- Front frame of a service robot's touchscreen head. Datum: middle of its front face, y up the screen, z outward, mm.
- Touch glass 272 x 157 x 1.1, rounded outline, centred at y = 5, flush with the front, on 0.5 foam tape. Its flat tail runs back at x = 122.
- Display module 229.5 x 149 x 5, 230 g, taped behind the face, centred at y = 2.5; its picture, 217 x 136, is centred at y = 5.
- Back shell: meets the frame at z = -14, where its outline is 297 x 190. Its four screw posts take 2.9 mm tapping screws at (±124, -34) and (±124, 42) and end at z = -24.
- Finger taps, wiping, splashes.
- 3,000 a year; visible to guests.

The frame has to hold two flat things at fixed depths, one from each side. ABS, injection moulded along the screen's axis, gives both seats in one piece.

The face is 3.75 mm thick, more than the 3 mm sides. A pocket 1.6 mm deep takes tape and glass, and leaves a 2.15 mm ledge between glass and display. The pocket is 1.2 mm larger than the glass all round, for the glass's tolerance and the frame's shrinkage.

The window is 219 x 138 mm, 1 mm clear of the picture on every side. A separate slot, 4 x 16 mm, lets the glass's tail through the ledge.

Behind the face, low ribs locate the display with 0.3 mm of play, so it is taped down straight without a jig. Four bosses run back to z = -24 to meet the shell's posts, with cored 2.3 mm holes for the screws. The outer edge rounds in by 5.5 mm toward the front.

The model, in build123d:

```python
"""Head bezel."""

import math
from functools import cache
from build123d import *

WALL = 3  # moulded covers
COVE = WALL / 2
HEAD_SIZE = (297, 190)
HEAD_FULLNESS = 4.2
HEAD_SEAM = -14
BEZEL_ROWS = ((HEAD_SEAM - 2, -0.06), (HEAD_SEAM, 0), (-8, 0.5), (-4, 1.7), (-1.5, 3.6), (0, 5.5))  # depth, inset
GLASS_SIZE, GLASS_THICK, GLASS_RISE, GLASS_FULLNESS, GLASS_ROOM = (272, 157), 1.1, 5, 5, 1.2
TAPE_THICK = 0.5
DISPLAY_SIZE = (217, 136)
WINDOW_SIZE, WINDOW_CORNER = (DISPLAY_SIZE[0] + 2, DISPLAY_SIZE[1] + 2), 1
PANEL_SIZE, PANEL_RISE, BEZEL_FACE = (229.5, 149, 5), 2.5, 1.25 * WALL  # the usual 10.1 inch LVDS module, behind the bezel's face
TAIL_X, TAIL_SLOT = 122, (4, 16)  # the touch glass's tail passes tape and bezel beside the display
HEAD_SCREWS = [(x, y) for x in (-124, 124) for y in (-34, 42)]
HEAD_JOINT = -24  # depth at which the bezel's bosses meet the back's
PILOT, PILOT_DRAFT = {2.9: 2.3, 3: 2.4, 4.2: 3.3}, -0.6  # cored holes for thread-forming screws
BASE = (Align.CENTER, Align.CENTER, Align.MIN)
SIDES = (-1, 1)


def tan(degrees):
    return math.tan(math.radians(degrees))


def upward(spots, z):
    return [Pos(x, y, z) for x, y in spots]


def boss(places, d, length, draft=0.0, mode=Mode.ADD):
    """A post along each place's z, d across at the place; it widens by the draft."""
    with Locations(*places):
        if draft:
            Cone(d / 2, d / 2 + length * tan(draft), length, align=BASE, mode=mode)
        else:
            Cylinder(d / 2, length, align=BASE, mode=mode)


def bore(places, d, length, draft=0.0):
    boss(places, d, length, draft, Mode.SUBTRACT)


def block(x0, x1, y0, y1, z0, z1):
    return Solid.make_box(x1 - x0, y1 - y0, z1 - z0, Plane((x0, y0, z0)))


def level_edges(part, z):
    """The edges that lie flat at this height."""
    return part.edges().filter_by(lambda edge: all(abs((edge @ t).Z - z) < 0.01 for t in (0, 0.4, 1)))


def blend(rows, z):
    """The row at height z, on curves that pass through the given rows and never overshoot them."""
    rates = [[(v - u) / (b[0] - a[0]) for u, v in zip(a[1:], b[1:])] for a, b in zip(rows, rows[1:])]
    slopes = [rates[0], *([2 * p * q / (p + q) if p * q > 0 else 0 for p, q in zip(a, b)] for a, b in zip(rates, rates[1:])), rates[-1]]
    if not rows[0][0] < z < rows[-1][0]:
        k = 0 if z <= rows[0][0] else -1
        return [v + s * (z - rows[k][0]) for v, s in zip(rows[k][1:], slopes[k])]
    k = max(i for i, row in enumerate(rows) if row[0] < z)
    h = rows[k + 1][0] - rows[k][0]
    t = (z - rows[k][0]) / h
    return [(1 + 2 * t) * (1 - t) ** 2 * a + t * (1 - t) ** 2 * h * p + t * t * (3 - 2 * t) * b + t * t * (t - 1) * h * q
            for a, b, p, q in zip(rows[k][1:], rows[k + 1][1:], slopes[k], slopes[k + 1])]


def spot(shape, turn):
    """A point on half a section. shape: half width, y of the widest line, y of the crown, fullness, draft of the sides."""
    half, middle, crown, n, draft = shape
    c, s = math.cos(turn), abs(math.sin(turn))
    r = (abs(c) ** n + s ** n) ** (-1 / n)
    return Vector((half - tan(draft) * abs(crown - middle) * r * s) * r * c, middle + (crown - middle) * r * s)


def curve(shape_at, z, wall, count=16):
    """Half a section at height z, one wall's thickness under the surface."""
    shape, points, ways = shape_at(z), [], []
    below, above = shape_at(z - 0.2), shape_at(z + 0.2)
    for k in range(count + 1):
        turn = k * math.pi / count
        early, late = max(turn - 1e-4, 0), min(turn + 1e-4, math.pi)
        way = (spot(shape, late) - spot(shape, early)) * (math.pi / count / (late - early))
        out = Vector(way.Y, -way.X).normalized() * math.copysign(1, shape[2] - shape[1]) if 0 < k < count else Vector(math.cos(turn), 0)
        slope = out.dot(spot(above, turn) - spot(below, turn)) / 0.4
        points.append(spot(shape, turn) - out * wall * math.hypot(1, slope) + Vector(0, 0, z))
        ways.append(way * (1 - wall / abs(shape[2] - shape[1])))
    return Edge.make_spline(points, [ways[0], ways[-1]], parameters=list(range(count + 1)), scale=False)


def outline(halves, z, wall=0.0):
    """A closed section of two halves, or of one; a room under a single half runs on past its open side."""
    edges = [curve(shape_at, z, wall) for shape_at in halves]
    if len(edges) == 1:
        a, b, shape = edges[0] @ 0, edges[0] @ 1, halves[0](z)
        past = Vector(0, math.copysign(2 * wall, shape[1] - shape[2]))
        path = [b, b + past, a + past, a] if wall > 0 else [b, a]
        edges += [Edge.make_line(p, q) for p, q in zip(path, path[1:])]
    return Wire(edges)


@cache
def form(halves, levels, wall=0.0):
    """A smooth solid through the sections at these heights; with a wall, the room inside it."""
    return Solid.make_loft([outline(halves, z, wall) for z in levels])


def slab(halves, z0, z1, inset, top_inset=None, read=None):
    """A straight-sided solid on one section, inset from it."""
    level = z0 if read is None else read
    flat = [lambda z, shape=shape_at(level): shape for shape_at in halves]
    if top_inset is None:
        return Solid.extrude(Face(outline(flat, z0, inset)), (0, 0, z1 - z0))
    return Solid.make_loft([outline(flat, z0, inset), outline(flat, z1, top_inset)], ruled=True)


def steps(z0, z1, count):
    return tuple(z0 + (z1 - z0) * k / count for k in range(count + 1))


def paced(shape_at, z0, z1, count):
    """Heights that lie evenly along a strongly curved side."""
    heights, run = steps(z0, z1, 400), [0]
    for a, b in zip(heights, heights[1:]):
        run.append(run[-1] + math.hypot(b - a, shape_at(b)[0] - shape_at(a)[0]))
    return tuple(min(zip(heights, run), key=lambda p: abs(p[1] - goal))[0] for goal in steps(0, run[-1], count))


def pillow(size, fullness, rows=((0, 0), (1, 0)), rise=0):
    """The two halves of a rounded panel whose rim steps in by the rows."""
    return tuple(lambda z, s=s: (size[0] / 2 - blend(rows, z)[0], rise, rise + s * (size[1] / 2 - blend(rows, z)[0]), fullness, 0) for s in SIDES)


BEZEL = pillow(HEAD_SIZE, HEAD_FULLNESS, BEZEL_ROWS)
GLASS = pillow(GLASS_SIZE, GLASS_FULLNESS, rise=GLASS_RISE)


def bezel_form(wall=0.0):
    return form(BEZEL, paced(BEZEL[0], HEAD_SEAM - 2, -BEZEL_FACE * wall / WALL, 5), wall)


with BuildPart() as bezel:
    add(bezel_form())
    add(bezel_form(WALL), mode=Mode.SUBTRACT)
    fillet(level_edges(bezel, -BEZEL_FACE), COVE)
    add(block(-200, 200, -200, 200, HEAD_SEAM - 9, HEAD_SEAM), mode=Mode.SUBTRACT)
    boss(upward(HEAD_SCREWS, HEAD_JOINT), 6, -HEAD_JOINT - WALL, 0.7)
    bore(upward(HEAD_SCREWS, HEAD_JOINT), PILOT[2.9], -HEAD_JOINT - 4, PILOT_DRAFT)
    add(slab(GLASS, -GLASS_THICK - TAPE_THICK, 1, -GLASS_ROOM), mode=Mode.SUBTRACT)  # the glass lies flush
    with BuildSketch():
        with Locations((0, GLASS_RISE)):
            RectangleRounded(*WINDOW_SIZE, WINDOW_CORNER)
        with Locations((TAIL_X, GLASS_RISE)):
            RectangleRounded(*TAIL_SLOT, WINDOW_CORNER)
    extrude(amount=-6, mode=Mode.SUBTRACT)
    with BuildSketch(Plane.XY.offset(-BEZEL_FACE)):  # ribs that locate the display
        with Locations((0, PANEL_RISE)):
            with GridLocations(PANEL_SIZE[0] + 2.4, 1, 2, 1):
                Rectangle(1.8, 50)
            with GridLocations(120, PANEL_SIZE[1] + 2.4, 2, 2):
                Rectangle(30, 1.8)
    extrude(amount=-4, taper=2)

result = bezel.part
```
